- Carries the footplate of an ankle therapy machine, and slides in a fixed socket to suit the height of the patient's ankle.
- Datum: the stainless plate at its front end, to which it is fixed for good.
- The socket has a bore 12.15 mm square. With the footplate fully back, it spans 16.5 to 53.5 mm behind the plate.
- A 5 mm knob stud enters the socket from the toe side, 39 mm behind the plate in that setting.
- Travel: 33 mm forward, stopped at both ends without extra parts. The bar must not slip out.
- Load: the foot pushes back with 154 N along the bar, acting 96.5 mm toward the toes and 44 mm to the side of its axis. When the machine points the toes, the forefoot strap pulls forward with up to 250 N, 46.5 mm toward the toes and 44 mm to the side. Turning the foot in or out twists the bar with 10 N m.
- Wiped daily; set by hand.
- 150 a year.

The bore calls for bright 12 mm square bar, whose faces slide as they come. Its sharp long edges are rounded to 1 mm, to clear the bore's corners and to spare the hand that wipes it. Stainless 304 welds to the plate and needs no coating that would wear.

The stud can do two jobs if it runs in a groove: it clamps on the floor, and the groove's ends stop the travel. Over 33 mm the stud moves from 39 to 72 mm behind the plate. With its own width, that puts the groove from 36.5 to 74.5 mm; it is 5.2 mm wide and 2 mm deep. A bar 76 mm long leaves 1.5 mm of metal beyond it. The patient's push goes against the solid end. The thin one resists a hand pulling the footplate out, and the strap's 250 N if the clamp slips. Even as a tongue held only at the groove's floor, and pushed at half its height, it bends with about 130 MPa, under the yield of 205.

The stops hold only while the stud is in the groove. At 0.8 mm a turn, two and a half turns of the knob lift it out, and with that groove alone the bar could then slip out, which it must not. A mark at the knob would not hold it. So a second groove runs along the middle of the side face away from the foot: 3.2 mm wide, 1.5 mm deep, from 23 to 60 mm behind the plate. Once the bar is in, an M3 x 5 set screw goes through the socket's wall into this groove, 25 mm behind the plate with the footplate fully back. It is turned in to the groove's floor, backed off half a turn so that the bar slides, and locked with a thin nut. The socket's designer is asked for the M3 thread in that wall, 8.5 mm from the socket's front end. The knob's stud still stops the travel, as the screw has 0.5 mm to spare at both ends; the screw only keeps the bar in when the stud is out. Should the strap pull with its 250 N just then, the screw's core takes about 56 MPa of shear.

The off-centre push bends the bar with 15 N m one way and 7 the other. Where both grooves run, this adds up to 94 MPa at most, under half the yield. The strap's pull bends it with 12 and 11 N m, and comes to 96 at most. The twist adds up to 45 MPa of shear, but in the middle of the faces, where the bending is lower; the two together stay under 100 MPa there. The free end has a 0.8 mm chamfer to find the socket.

The part in FreeCAD (millimetres):

```python
"""Slide bar."""

import FreeCAD as App
import Part
from FreeCAD import Vector

BAR_SIZE = 12
BAR_LENGTH = 76
BAR_LEAD = 0.8
BAR_GROOVE_W, BAR_GROOVE_DEPTH, DEPTH_TRAVEL = 5.2, 2, 33
SOCKET_KNOB_N = -163.5
CROSS_N = -124.5
BAR_GROOVE_X = SOCKET_KNOB_N - CROSS_N - DEPTH_TRAVEL / 2
KEEPER_D, KEEPER_AT, KEEPER_SPARE = 3, 25, 0.5  # the set screw that keeps the bar in: how far behind the plate with the footplate fully back, and its room past each stop
KEEPER_GROOVE_W, KEEPER_GROOVE_DEPTH = 3.2, 1.5


def slot(centre, across, spacing, width):
    """A slot along X, with its end centres spacing apart and its width along the unit vector across."""
    along = Vector(1, 0, 0)
    a = centre - along * (spacing / 2)
    b = centre + along * (spacing / 2)
    r = width / 2
    side = across * r
    return Part.Face(Part.Wire([
        Part.LineSegment(a - side, b - side).toShape(),
        Part.Arc(b - side, b + along * r, b + side).toShape(),
        Part.LineSegment(b + side, a + side).toShape(),
        Part.Arc(a + side, a - along * r, a - side).toShape(),
    ]))


def bar_groove():
    """The knob's stud runs in this groove, whose ends limit the travel."""
    centre = Vector(BAR_GROOVE_X, 0, BAR_SIZE / 2)
    groove = slot(centre, Vector(0, 1, 0), DEPTH_TRAVEL - 0.15, BAR_GROOVE_W)
    return groove.extrude(Vector(0, 0, -BAR_GROOVE_DEPTH))


def keeper_groove():
    """The set screw in the socket's wall runs in this groove, on the side away from the foot, and keeps the bar in when the knob's stud is out."""
    length = DEPTH_TRAVEL + KEEPER_D + 2 * KEEPER_SPARE
    centre = Vector(-KEEPER_AT - DEPTH_TRAVEL / 2, -BAR_SIZE / 2, 0)
    groove = slot(centre, Vector(0, 0, 1), length - KEEPER_GROOVE_W, KEEPER_GROOVE_W)
    return groove.extrude(Vector(0, KEEPER_GROOVE_DEPTH, 0))


bar = Part.makeBox(BAR_LENGTH, BAR_SIZE, BAR_SIZE, Vector(-BAR_LENGTH, -BAR_SIZE / 2, -BAR_SIZE / 2))
bar = bar.makeFillet(1, [e for e in bar.Edges if abs(e.Length - BAR_LENGTH) < 1e-4])
bar = bar.makeChamfer(BAR_LEAD, [e for e in bar.Edges if abs(e.CenterOfMass.x + BAR_LENGTH) < 1e-4])
bar = bar.cut(bar_groove())
bar = bar.cut(keeper_groove())

result = bar
Part.show(result)
```
